Vertical spindle that turns discs of up to 45 kg for balancing and holds them while they are drilled. Heights z are from the deck, in mm.

- Top, z = 200: an arbor pilots in a 90 bore, with four M8 on a 118 circle. Under it lie 66 of disc springs and a piston 90 × 20, with 0.5 to spare.
- Air at 6 bar reaches the piston from z = −50, between two fixed seals for a 45 shaft.
- Taper bearings: 50 × 80 at z 25 to 45; 40 × 80 at −235 to −215. Seal for a 60 shaft at 60 to 68.
- The housing's 80 bore ends at z = 72. The spindle enters from above, through upper bearing and seals.
- Below: M40 × 1.5 nut from −262 down; pulley, bore 35, key 10, at −300; encoder, bore 12, to −389.
- Shroud around the top: 140 inside.
- 420 rpm, 63 N·m peak; drill thrust 2,000 N at radius 105.
- 12 a year.

Everything from arbor to encoder must share one axis, so I make it in one piece, turned between centres from 42CrMo4. It is induction hardened and ground, because seals run directly on it, and balanced so that it adds little to the signal.

Assembly from above sets the order of diameters: 60, 50, 45, 40, 35 and 12 mm going down. Each seat passes freely through what lies above its own place.

The head is a cup. Its 90 mm recess, 86.5 mm deep, is the cylinder for the piston and holds the springs. The wall is 8 mm, and 6 bar stresses it with only 0.6 × 45 / 8 = 3.4 MPa. A 136 mm flange takes the M8 threads and clears the shroud by 2 mm. Air comes up an 8 mm bore from a cross hole.

Below the cup a 79 mm collar dips 3 mm into the housing's bore and keeps chips from the seal.

The drill bends the shaft with 2,000 × 0.105 = 210 N·m, at most 25 MPa where it is 44 mm thick.

The model, in CadQuery:

```python
"""Spindle. Steps down from the nose, so that each seat passes freely through what lies above it; its body dips into the housing as a labyrinth."""

import cadquery as cq


class Chamfer:
    def __init__(self, size):
        self.size = size


C05 = Chamfer(0.5)
C1 = Chamfer(1)
TIGHT = 0.01  # interference of a bearing's ring on its shaft or in its bore
SLIP = 0.02  # play of a ground seat that is pushed in by hand
RELIEF_R = 1  # in the corners of a thread's relief


def pair(apart, middle=0):
    return (middle - apart / 2, middle + apart / 2)


def outline(*corners):
    """A sketch through corners (u, v), (u, v, radius) or (u, v, chamfer)."""
    points = [corner[:2] for corner in corners]
    sketch = cq.Sketch().polygon(points + points[:1])
    for u, v, edge in (corner for corner in corners if len(corner) == 3):
        sketch.reset().vertices(cq.selectors.NearestToPointSelector((u, v, 0)))
        if isinstance(edge, Chamfer):
            sketch.chamfer(edge.size)
        else:
            sketch.fillet(edge)
    return sketch.reset()


def turned(*corners):
    """Revolves corners (diameter, z), with a radius or chamfer as a third value, about z."""
    profile = outline(*[(corner[0] / 2, *corner[1:]) for corner in corners])
    return cq.Workplane("XZ").placeSketch(profile).revolve(360, (0, 0, 0), (0, 1, 0))


def relief_d(d, pitch):
    return d - 1.6 * pitch


def thread_relief(d, pitch, zs):
    return turned(*[(relief_d(d, pitch), z, RELIEF_R) for z in zs], *[(d + 1, z) for z in zs[::-1]])


def land(d, zs, shank):
    """Corners of a seat that stands on a thinner shank, with a lead-in at each end."""
    return (shank, zs[0] - 2), (d, zs[0]), (d, zs[1]), (shank, zs[1] + 2)


KEYS = {3: (3, 1.8, 1.4), 5: (5, 3, 2.3), 6: (6, 3.5, 2.8), 8: (7, 4, 3.3), 10: (8, 5, 3.3)}  # DIN 6885, by width: height, depth in shaft and hub


def parallel_key(d, width, length):
    """As it lies in a shaft d along z, toward +y."""
    height, in_shaft, _ = KEYS[width]
    return cq.Workplane("XZ", origin=(0, d / 2 - in_shaft, 0)).slot2D(length, width, 90).extrude(-height)


CARTRIDGE_TOP = 72
UPPER_BEARING, ROLLER_BEARING, ROLLER_TIGHT = (50, 80, 20), (40, 80, 19.75), 0.03  # seats n5 and P6; k5 under the cone that the collar sets
UPPER_BEARING_Z, LOWER_BEARING_Z = 25, -215  # the housing's shoulders
SEAL, AIR_SEAL = (60, 80, 8), (45, 62, 7)
AIR_Z = -50
AIR_BORE = 8
COLLAR_Z, SPINDLE_BELT_Z, SPINDLE_END, STUB_END = -262, -300, -324, -389
SPINDLE_SHOULDER, PULLEY_SHOULDER = UPPER_BEARING_Z + UPPER_BEARING[2], SPINDLE_BELT_Z + 12
COLLAR_THREAD, COLLAR_RELIEF = (40, 1.5), (COLLAR_Z + 3, COLLAR_Z + 7)
BEARING_SEATS = ((COLLAR_RELIEF[1], LOWER_BEARING_Z + 2), (UPPER_BEARING_Z - 2, SPINDLE_SHOULDER))
AIR_JOURNAL = pair(40, AIR_Z)
NOSE_Z, NOSE_D, NOSE_T, NOSE_BOLTS_D, RECESS_D, RECESS_Z = 200, 136, 28, 118, 90, 113.5
AIR_ROOM_D, AIR_ROOM_Z = 76, 110
SPINDLE_PULLEY = (35, 10)  # bore and key width
PULLEY_SEAT = SPINDLE_PULLEY[0] - SLIP


def make_spindle_key():
    return parallel_key(*SPINDLE_PULLEY, 28)


d, seat, (lower, upper) = ROLLER_BEARING[0], UPPER_BEARING[0] + ROLLER_TIGHT, BEARING_SEATS
tail = [(0, STUB_END), (12, STUB_END, C05), (12, SPINDLE_END, 1), (PULLEY_SEAT, SPINDLE_END, C1), (PULLEY_SEAT, PULLEY_SHOULDER),
        (d, PULLEY_SHOULDER, C1), (d, lower[0])]
shaft = [(d + TIGHT, lower[0]), *land(d + TIGHT, lower, d - 1)[2:], (d - 1, AIR_JOURNAL[0] - 12), *land(AIR_SEAL[0], AIR_JOURNAL, AIR_SEAL[0] - 1)[1:],
         (AIR_SEAL[0] - 1, upper[0] - 6), (seat, upper[0]), (seat, upper[1], 1)]
neck = [(58, SPINDLE_SHOULDER), (58, SPINDLE_SHOULDER + 3), (SEAL[0], SPINDLE_SHOULDER + 10), (SEAL[0], CARTRIDGE_TOP - 3, 1), (79, CARTRIDGE_TOP - 3),
        (79, CARTRIDGE_TOP + 1, 1), (106, CARTRIDGE_TOP + 1, C1)]
nose = [(106, NOSE_Z - NOSE_T, 1.5), (NOSE_D, NOSE_Z - NOSE_T, C1), (NOSE_D, NOSE_Z, C05), (RECESS_D, NOSE_Z, C1), (RECESS_D, RECESS_Z, 1),
        (AIR_ROOM_D, RECESS_Z), (AIR_ROOM_D, AIR_ROOM_Z, 1), (0, AIR_ROOM_Z)]

air_bore = cq.Workplane("XY", origin=(0, 0, AIR_Z - 8)).circle(AIR_BORE / 2).extrude(RECESS_Z - AIR_Z + 8)
air_cross = cq.Workplane("XZ", origin=(0, 0, AIR_Z)).circle(5 / 2).extrude(d, both=True)
nose_bolts = (
    cq.Workplane("XY", origin=(0, 0, NOSE_Z - NOSE_T))
    .polarArray(NOSE_BOLTS_D / 2, 45, 360, 4)
    .circle(8 / 2)
    .extrude(NOSE_T)
)

spindle = (
    turned(*tail, *shaft, *neck, *nose)
    .cut(thread_relief(*COLLAR_THREAD, COLLAR_RELIEF))
    .cut(air_bore)
    .cut(air_cross)
    .cut(nose_bolts)
    .cut(make_spindle_key().translate((0, 0, SPINDLE_BELT_Z - 5)))
)

result = spindle
```
